Crews swap a drone's battery by sliding its carrier in from the front; this plate is the carrier's top. With x forward from the thrust centre, two rails give it a channel 56.6 mm wide and 3.3 mm high from x = -67 to 77, with lips 50 mm apart. Two soft sponge strips, at y = ±26.3, stand 0.8 mm out of the channel's roof and press the plate on these lips. When home, it squeezes two buffers, free faces at x = -60.2, by 0.8 mm, and its front enters a catch's 10 mm wide notch up to x = 92.6. On the way in, the 16 mm wide catch rides along its top. A fixed finger, 4 mm wide at y = 11.5, reaches forward to x = -51 and must be let in one way round only. Two straps, 13 x 1 mm, at x = -40 and 46 go over the plate and round a pack 44 mm wide. The load is 35 N; 200 a year.

A flat slider with slots calls for routed sheet: phenolic laminate, 3 mm thick, which leaves 0.3 mm of play in the channel.

The plate is 56 mm wide and runs from x = -61 to 92.6. In front of the rails it tapers to a tip 6 mm wide, which finds the 10 mm notch with at least 1 mm to spare on each side.

The finger's notch is 4.6 mm wide, 12 mm deep and on one side only, so the plate can't go home reversed. The 12 mm leaves 2 mm ahead of the finger's tip for pushing the carrier in to release it.

The straps pass through slots at y = ±22.8 and lie in grooves 1.2 mm deep, so they stay 0.2 mm below the sliding face. That leaves 1.8 mm of plate under them. Two 54 x 9 mm windows save weight and leave a 21 mm web for the catch to ride on. The rear edge is bevelled 0.8 mm above and below, to enter the channel easily.

The part in CadQuery (millimetres):

```python
"""Slide plate."""

import cadquery as cq

PLATE_T = 3
BATTERY_W = 44
SLIDE_PLAY = 0.3
STRAP_X = (-40, 46)
STRAP_T = 1
STRAP_SLOT = (13.2, 3)
STRAP_GROOVE = 1.2
SLIDE_W, SLIDE_REAR, SLIDE_BEVEL = 56, -61, 0.8
RAIL_L = 144
RAIL_X = 5
FINGER_Y, FINGER_W, FINGER_L = 11.5, 4, 10  # an off-centre finger holds a reversed carrier over 5 mm short of the catch
HOOK = 0.6
TONGUE_W = 6
CATCH_X = 97
CATCH_L = 10
CATCH_W = 16


def both(*points):
    """Each point, and its mirror image across the centre line."""
    return [(x, side * y) for x, y in points for side in (-1, 1)]


def rounded(points):
    """A plate through the corners (x, y, radius)."""
    plate = cq.Workplane("XY").polyline([p[:2] for p in points]).close().extrude(PLATE_T)
    for x, y, radius in points:
        plate = plate.edges(cq.selectors.NearestToPointSelector((x, y, PLATE_T / 2))).fillet(radius)
    return plate


TONGUE_X = CATCH_X - CATCH_L / 2 + HOOK


def slide_blank():
    """The slide plate before its rear edge is bevelled."""
    slot_y, half = (BATTERY_W + STRAP_T) / 2 + 0.3, FINGER_W / 2 + SLIDE_PLAY
    left = [(TONGUE_X, TONGUE_W / 2, 2), (RAIL_X + RAIL_L / 2, SLIDE_W / 2, 6), (SLIDE_REAR, SLIDE_W / 2, 3)]
    notch = [
        (SLIDE_REAR, FINGER_Y + half, 1),
        (SLIDE_REAR + FINGER_L + 2, FINGER_Y + half, 2),
        (SLIDE_REAR + FINGER_L + 2, FINGER_Y - half, 2),
        (SLIDE_REAR, FINGER_Y - half, 1),
    ]
    # the catch rides on the web between these windows
    windows = (
        cq.Workplane("XY")
        .pushPoints(both((sum(STRAP_X) / 2, CATCH_W / 2 + 7)))
        .rect(54, 9)
        .extrude(PLATE_T)
        .edges("|Z")
        .fillet(4)
    )
    # the straps lie below the sliding face
    grooves = (
        cq.Workplane("XY", origin=(0, 0, PLATE_T))
        .pushPoints([(x, 0) for x in STRAP_X])
        .rect(STRAP_SLOT[0], 2 * slot_y)
        .extrude(-STRAP_GROOVE)
    )
    return (
        rounded(left + notch + [(x, -y, r) for x, y, r in reversed(left)])
        .pushPoints(both(*[(x, slot_y) for x in STRAP_X]))
        .slot2D(STRAP_SLOT[0] + STRAP_SLOT[1], STRAP_SLOT[1])
        .cutThruAll()
        .cut(windows)
        .cut(grooves)
    )


# the rear edge finds its way between the rails' lips and the strips
bevels = (
    cq.Workplane("XZ")
    .pushPoints([(SLIDE_REAR, 0), (SLIDE_REAR, PLATE_T)])
    .polygon(4, 2 * SLIDE_BEVEL)
    .extrude(SLIDE_W, both=True)
)

result = slide_blank().cut(bevels)
```
